- Keeps spray and dust out of a small chamber where a fan draws greenhouse air over climate sensors.
- Datum: the centre of the round inlet, 140 in diameter, in a 2 mm panel. A cup of the same bore stands behind it.
- A rain disc of 208 covers the inlet, 3 in front of the panel. Air enters only round its rim.
- Three posts of 13 diameter join disc and cup through the inlet, at (0, -56), (48.5, 28) and (-48.5, 28).
- Room: up to 10 deep behind the panel, where the sensor board's lead bends.
- A fitter must be able to change it by hand.
- 60 a year; humid air.

The fan is small, so the filter must resist the air as little as possible. A disc of open-cell foam over the whole inlet does that. Less its three holes it offers about 15,000 mm², while the gap round the rain disc is only π x 208 x 3 = 1,960 mm². The air therefore passes through the foam at about an eighth of its speed at the rim. It slows only as it enters: the foam lies flush with the panel's face, 3 behind the rain disc, so drops that get past the rim are left for the foam to catch.

It is 5 mm thick and 140.5 in diameter, a quarter of a millimetre over the bore all round, so no air slips past the edge. The three holes are 12.5 on 13 mm posts. The foam grips them and stays on the disc when that is taken off, with no frame, clip or glue.

It is laser cut from sheet. The cut needs no die, and does not squash the foam as a blade would.

The part in CadQuery (millimetres):

```python
"""Intake filter."""

from math import cos, radians, sin
import cadquery as cq

INTAKE_D = 140
FILTER_T = 5
DISC_POSTS = [(56 * sin(radians(120 * k + 60)), 56 * cos(radians(120 * k + 60))) for k in range(3)]


def make_intake_filter():
    """Open-cell foam on the disc's posts; it keeps spray and dust from the fan. z = 0 is its back, 3 behind the panel, and z runs to the front"""
    return (
        cq.Workplane("XY")
        .circle((INTAKE_D + 0.5) / 2)
        .pushPoints(DISC_POSTS)
        .circle(12.5 / 2)
        .extrude(FILTER_T)
    )


result = make_intake_filter()
```
